We need the lower case of a drone's slide-in battery pack. Datum: the pack's underside is z = 0; x from the middle, y rearward from the craft's middle.

It slides in a mouth 34.6 wide and 17 high against a stop at y = -19.5, and must go in only one way round. The mouth's floor has a groove 2.2 wide and 1.8 deep at x = 12.3. The rear end stays in reach of a thumb.

Inside go a pouch cell, 30 x 52 x 9, centred at y = 9.5, and a circuit board, 31.6 x 28 x 0.8, centred at y = -4.2 with its underside at z = 11.5. The board must not rest on the cell. Its connector, 9 wide, faces forward in the middle, and its charging port faces +x at y = -2, needing 8.4. The lid, 1 mm thick, closes at z = 15.5; at the rear it has a well 14.2 wide that reaches down to z = 11. 100,000 a year, pushed home with up to 30 N.

A hard, smooth case protects the pouch and slides well, so it is moulded in ABS with 1 mm walls. The outside is 34 x 57.5 mm at the rim, ending at y = 38.

An off-centre rib, 1.2 wide and 1.5 high, runs along the underside in the groove. Turned end for end or upside down, the pack measures 15.5 + 1 + 1.5 = 18 mm at the rib and stops at the 17 mm mouth.

Three pairs of ribs stand beside the cell and keep it central. The first two pairs reach under the board's edges by 0.6 mm and carry it at z = 11.5, so the cell below can swell. The openings for connector, charging port and lid well are notches open to the rim. The core forms them, and the mould needs no slides. The walls lean 0.6° to draw.

CAD program (build123d, mm):

```python
"""Battery tub."""

import math
from build123d import *

THIN_BOARD = 0.8
PACK_W = 34
PACK_Y = (-19.5, 38)
PACK_H = 16.5
PACK_WALL = 1
KEY_X, KEY_W, KEY_H = 12.3, 1.2, 1.5  # a rib under the pack: any other way round it strikes the shell's mouth
CELL = (30, 52, 9)
CELL_PAD = (28, 28, 0.5)
SWELL = 1  # free room over the whole cell
PACK_BOARD_Z = PACK_WALL + CELL[2] + CELL_PAD[2] + SWELL
LEDGE_Y, LEDGE_W = (-15, 6.5, 28), 1.2  # ribs beside the cell; the first two pairs carry the board
USB_Y, USB_W = -2, 8.4  # micro-USB B
LATCH_W = 11
LATCH_PLAY = 0.6
SOCKET_SIZE = (9, 7, 3.1)


def tan(degrees):
    return math.tan(math.radians(degrees))


def both(x, y):
    return [(-x, y), (x, y)]


def outline(w, l, r=0.0, z=0.0):
    """A rectangle at height z, with round corners of radius r."""
    wire = Wire.make_rect(w, l, Plane.XY.offset(z))
    return Face(wire).fillet_2d(r, wire.vertices()).outer_wire() if r else wire


def block(w, l, root, tip, r=0.0, draft=0.7, at=(0, 0)):
    """A rib, pad or pocket along z: w by l at its tip, drafted toward its root."""
    grow = abs(tip - root) * tan(draft)
    return Pos(*at) * Solid.make_loft([outline(w + 2 * grow, l + 2 * grow, r and r + grow, root), outline(w, l, r, tip)], ruled=True)


PACK_L, PACK_MIDDLE, TUB_H = PACK_Y[1] - PACK_Y[0], (PACK_Y[0] + PACK_Y[1]) / 2, PACK_H - PACK_WALL
PACK_BOARD_TOP = PACK_BOARD_Z + THIN_BOARD
WELL_W, WELL_FLOOR = LATCH_W + 2 * LATCH_PLAY, PACK_WALL + CELL[2] + SWELL + PACK_WALL  # the lid's well for the latch


def tub_notches():
    """Open to the rim: for the socket, the charging port and the lid's well."""
    return [block(SOCKET_SIZE[0] + 0.4, 4, TUB_H + 1, PACK_BOARD_TOP - 0.1, 0, 2, at=(0, PACK_Y[0])), block(4, USB_W, TUB_H + 1, PACK_BOARD_TOP - 0.3, 0, 2, at=(PACK_W / 2, USB_Y)),
            block(WELL_W + 2 * PACK_WALL + 0.1, 4, TUB_H + 1, WELL_FLOOR - PACK_WALL, 0, 1, at=(0, PACK_Y[1]))]


less = 2 * TUB_H * tan(0.6)
with BuildPart() as tub:
    add(block(PACK_W - less, PACK_L - less, TUB_H, 0, 1.9, 0.6, at=(0, PACK_MIDDLE)))
    chamfer(tub.faces().sort_by(Axis.Z)[0].edges(), 0.5)
    add(block(PACK_W - less - 2 * PACK_WALL, PACK_L - less - 2 * PACK_WALL, TUB_H + 1, PACK_WALL, 0.9, 0.6, at=(0, PACK_MIDDLE)), mode=Mode.SUBTRACT)
    add(tub_notches(), mode=Mode.SUBTRACT)
    add([block(1.1, LEDGE_W, PACK_WALL - 0.1, PACK_BOARD_Z, 0, 0.5, at) for y in LEDGE_Y for at in both(CELL[0] / 2 + 0.75, y)])
    add(block(KEY_W, PACK_L - 2, 0.1, -KEY_H, 0.4, 3, at=(KEY_X, PACK_MIDDLE)))

result = tub.part
```
